- Turns a thermometer's pointer directly: 270° clockwise, seen from the front, between 20 and 140 °C, and back on cooling.
- Datum: the front end of the fixed spigot at the probe's tip; heights run toward the pointer.
- Spigot: 4.4 mm across, with a 0.3 mm chamfer at its end and a wider shoulder at -1.7 mm. The lower end is welded to it.
- Shaft: 0.8 mm, on the axis, welded to the upper end, which also carries its weight.
- Tube round it: 5 mm bore.
- Hot engine oil reaches the tube only below 10.3 mm.
- Surroundings: silicone oil, engine vibration, -30 to 200 °C, the top of it only in brief overheating; the pointer then runs on past the scale.
- The span must be adjustable by 5%, for scatter in the material.
- Quantity: 10,000 a year.

Direct drive over 270° takes a long, thin strip of thermostatic bimetal. With TB20110, 0.1 mm thick, the length is 4.71 x 0.1 / (39e-6 x 120) = 100.6 mm.

Wound at 4.5 mm mean diameter, it makes 7.5 turns, of which about 0.7 laps the spigot. The curl to the shaft adds 4.2 mm. Lapping 0.45 mm of height more or less changes the active length by 5.3 mm, which covers the scatter.

The ribbon is 0.8 mm wide on a 1.2 mm pitch, so turns stand 0.4 mm apart. The whole helix is 9.8 mm long and ends at 8.65 mm, within the heated length. It clears the tube by 0.2 mm a side.

It is left-handed with the active layer outside: heat winds it up, and the top turns clockwise. The free end curls into a half-turn eye for the weld. After winding it is aged, so that its zero stays.

The model, in FreeCAD:

```python
"""Bimetal helix. Its lower end is at z = 0, which is at -1.15 mm from the brief's datum."""

import FreeCAD as App
import Part
from FreeCAD import Vector

SHAFT_D = 0.8  # hard-drawn wire
RIBBON_T, RIBBON_W = 0.1, 0.8
HELIX_R, HELIX_PITCH, HELIX_TURNS = 2.25, 1.2, 7.5  # all of it lies within the heated length
EYE_R = (SHAFT_D + RIBBON_T) / 2

rise = HELIX_PITCH * HELIX_TURNS
half_t = RIBBON_T / 2
coil = Part.makeHelix(HELIX_PITCH, rise, HELIX_R, 0, True)  # left-handed
section = Part.makePolygon([
    Vector(HELIX_R - half_t, 0, 0),
    Vector(HELIX_R + half_t, 0, 0),
    Vector(HELIX_R + half_t, 0, RIBBON_W),
    Vector(HELIX_R - half_t, 0, RIBBON_W),
    Vector(HELIX_R - half_t, 0, 0),
])
helix = Part.Wire(coil).makePipeShell([section], True, True)  # solid, Frenet

# The free end curls in to an eye round the shaft.
curl_x = (EYE_R - HELIX_R) / 2
curl_r = (EYE_R + HELIX_R) / 2
r_in, r_out = EYE_R - half_t, EYE_R + half_t

p1 = Vector(-HELIX_R - half_t, 0, rise)
p2 = Vector(r_out, 0, rise)
p3 = Vector(-r_out, 0, rise)
p4 = Vector(-r_in, 0, rise)
p5 = Vector(r_in, 0, rise)
p6 = Vector(-HELIX_R + half_t, 0, rise)
curl = Part.Wire([
    Part.Arc(p1, Vector(curl_x, curl_r + half_t, rise), p2).toShape(),
    Part.Arc(p2, Vector(0, -r_out, rise), p3).toShape(),
    Part.LineSegment(p3, p4).toShape(),
    Part.Arc(p4, Vector(0, -r_in, rise), p5).toShape(),
    Part.Arc(p5, Vector(curl_x, curl_r - half_t, rise), p6).toShape(),
    Part.LineSegment(p6, p1).toShape(),
])
eye = Part.Face(curl).extrude(Vector(0, 0, RIBBON_W))

result = helix.fuse(eye)
Part.show(result)
```
